A removable guard closes the rear of a laminating press from x = 300 to 2,120 mm (from the press's middle), on a frame face 1,270 mm from the centreline, and roofs over sprockets at x = 2,056, 1,178 mm out, whose crossbars sweep up to 995 mm above the floor. A clip-on safety edge sits at 1,030 mm height on its inner rim, 1,193 mm out, with its cable at x = 320, 1,228 mm out; the moving lid reaches 1,178 mm out as far as x = 1,910 and 1,137 mm as far as x = 2,020. A fixed plate round the vacuum line fills x = 300 to 680 up to 620 mm height, an air inlet with a 27 mm hexagon protrudes at x = 1,078, 445 mm high, M4 threads wait in the welded frame at x = 720 and 1,940 (105 and 588 mm high) and at x = 480 and 1,940 (980 mm high), and 60 guards a year serve indoors. The chains run with the lid up, about 950 mm high; a light curtain 1,500 mm out, from 965 to 1,265 mm high, stops them when an arm breaks its field.

The guard must keep hands from the chains, yet come off while the vacuum line stays connected. So its lower corner is cut away round the fixed plate, with a 2 mm seam.

It is one sheet of 1.5 mm DC01, laser-cut and bent once. The top folds in by 78 mm and ends where the safety edge clips on, over 30 mm above the crossbars. Toward the end the fold widens into an ear that covers the sprockets. The ear is stepped to follow the lid and stays 6 mm from it, and as it lies in the fold's plane it needs no weld. Short of the ear, the fold ends 15 mm outside the line of the chains, which lie open from above while the lid is up. There the guard alone does not keep hands away, so the press must not run without its light curtain. Nor is the curtain high enough yet: it ends at 1,265 mm, only 322 mm outside the chains, and an arm can reach them over it unseen. Its field must first be raised to 1,600 mm, the height that reach tables ask for where the danger lies about 1,000 mm high.

A 40 mm hole clears the corners of the air inlet's hexagon by 4 mm, and a 12 mm hole in the fold passes the safety edge's cable. Six holes of 5 mm for M4 screws take up the scatter of the welded frame. Powder coating finishes it.

The model, in OpenSCAD:

```openscad
// Vacuum port panel.

$fn = 96;
eps = 0.1;

SKIN = 1.5;  // doors, panels and covers
HEX_HEAD_10 = 6.4;  // height of an M10 head
WIDE_4 = 5;  // clearance hole that takes up the scatter of a welded frame
PRESS_X = 2180;  // where press and tables meet
TUBE = 60;
BASE_Y = 1270;
BASE_UNDER = 55;
BOTTOM_RAIL_H = 100;
CASE_RAIL_H = 120;
BOTTOM_RAIL_Z = BASE_UNDER + BOTTOM_RAIL_H / 2;
FRAME_X = PRESS_X - TUBE;
LEG_X = [240, 925, 1610];
BEARING_PLATE_W = 160;
STAY = 40;
GUARD_TOP = 1030;
GUARD_GAP = 6;  // the panels' ears end this far from the lid
GUARD_EAR = [2170, 1100];  // far corner of the ear over the sprockets
EDGE_CLIP = 8;
EDGE_Y = 1185;
EDGE_SOCKET = [320, 1228];
// the pipes pass plates that stay when the rear panels come off
PORT_PLATE_X = 680;
PORT_PLATE_TOP = 620;
PANEL_SEAM = 2;
SERVICE_SCREW_X = 720;
SIDE_PANEL_X = [300, FRAME_X];
SIDE_PANEL_UNDER = 50;
SIDE_PANEL_MID = (SIDE_PANEL_X[0] + SIDE_PANEL_X[1]) / 2;
SIDE_PANEL_SCREWS = FRAME_X - BEARING_PLATE_W - STAY / 2 - SIDE_PANEL_MID;
STAY_X = [for (s = [-1, 1]) SIDE_PANEL_MID + s * SIDE_PANEL_SCREWS];
STAY_SCREW_Z = 980;
CASE_L = 3820;
FLOOR_TOP = 860;
FLOOR_T = 12;
FLOOR_UNDER = FLOOR_TOP - FLOOR_T;
BEAM_H = 200;
CASE_RAIL_TOP = FLOOR_UNDER - BEAM_H;
CASE_RAIL_Z = CASE_RAIL_TOP - CASE_RAIL_H / 2;
SIDE_PANEL_SCREW_Z = [BOTTOM_RAIL_Z, CASE_RAIL_Z, STAY_SCREW_Z];
AIR_HOLE = 40;
AIR_PANEL_X = (LEG_X[1] + LEG_X[2]) / 2;
AIR_PANEL_Z = 415;
FILTER_REGULATOR = [190, 30];  // across, up
RELEASE_X = 2000;
RELEASE_D = 40;
RELEASE_L = 2240;
RELEASE_ARM_T = 10;
LEAD_HOLE = 12;

// Turns a distance from the press's middle into x on the panel.
function along(x) = x - SIDE_PANEL_MID;

function arc(c, r, from, to, steps = 24) =
    [for (i = [0 : steps]) let (a = from + (to - from) * i / steps) c + r * [cos(a), sin(a)]];

// A box between pairs of coordinates.
module block(x, y, z) {
    translate([x[0], y[0], z[0]])
        cube([x[1] - x[0], y[1] - y[0], z[1] - z[0]]);
}

// A hole through the upright sheet.
module drill(d, x, z) {
    translate([x, -eps, z])
        rotate([-90, 0, 0])
            cylinder(d = d, h = SKIN + 2 * eps);
}

// Upright sheet with its top folded in; the inside radius is one thickness.
module folded(edge) {
    bend = [-SKIN, GUARD_TOP - 2 * SKIN];
    rotate([90, 0, 90])
        linear_extrude(SIDE_PANEL_X[1] - SIDE_PANEL_X[0], center = true)
            polygon(concat(
                [[SKIN, SIDE_PANEL_UNDER]],
                arc(bend, 2 * SKIN, 0, 90),
                [[edge, GUARD_TOP], [edge, GUARD_TOP - SKIN]],
                arc(bend, SKIN, 90, 0),
                [[0, SIDE_PANEL_UNDER]]
            ));
}

// Origin on the floor under the frame's outer face, +y outward; x = 0 is the panel's middle, 1210 from the press's middle.
// The top folds in toward the lid and carries a safety edge; its ear covers the sprockets and their nips.
module guard_panel() {
    level = [GUARD_TOP - SKIN, GUARD_TOP];
    bolt = RELEASE_L / 2 + RELEASE_ARM_T + HEX_HEAD_10;
    difference() {
        union() {
            folded(EDGE_Y + EDGE_CLIP - BASE_Y);
            for (p = [[CASE_L / 2, bolt + GUARD_GAP], [RELEASE_X + RELEASE_D / 2, GUARD_EAR[1]]])
                block([along(p[0] + GUARD_GAP), along(GUARD_EAR[0])], [p[1] - BASE_Y, -TUBE], level);
        }
        translate([along(EDGE_SOCKET[0]), EDGE_SOCKET[1] - BASE_Y, level[0] - eps])
            cylinder(d = LEAD_HOLE, h = SKIN + 2 * eps);
        block([along(0), along(PORT_PLATE_X + PANEL_SEAM)], [-eps, SKIN + eps], [0, PORT_PLATE_TOP + PANEL_SEAM]);
        for (x = STAY_X, z = SIDE_PANEL_SCREW_Z)
            drill(WIDE_4, along(x < PORT_PLATE_X && z < PORT_PLATE_TOP ? SERVICE_SCREW_X : x), z);
    }
}

difference() {
    guard_panel();
    drill(AIR_HOLE, along(AIR_PANEL_X - FILTER_REGULATOR[0]), AIR_PANEL_Z + FILTER_REGULATOR[1]);
}
```
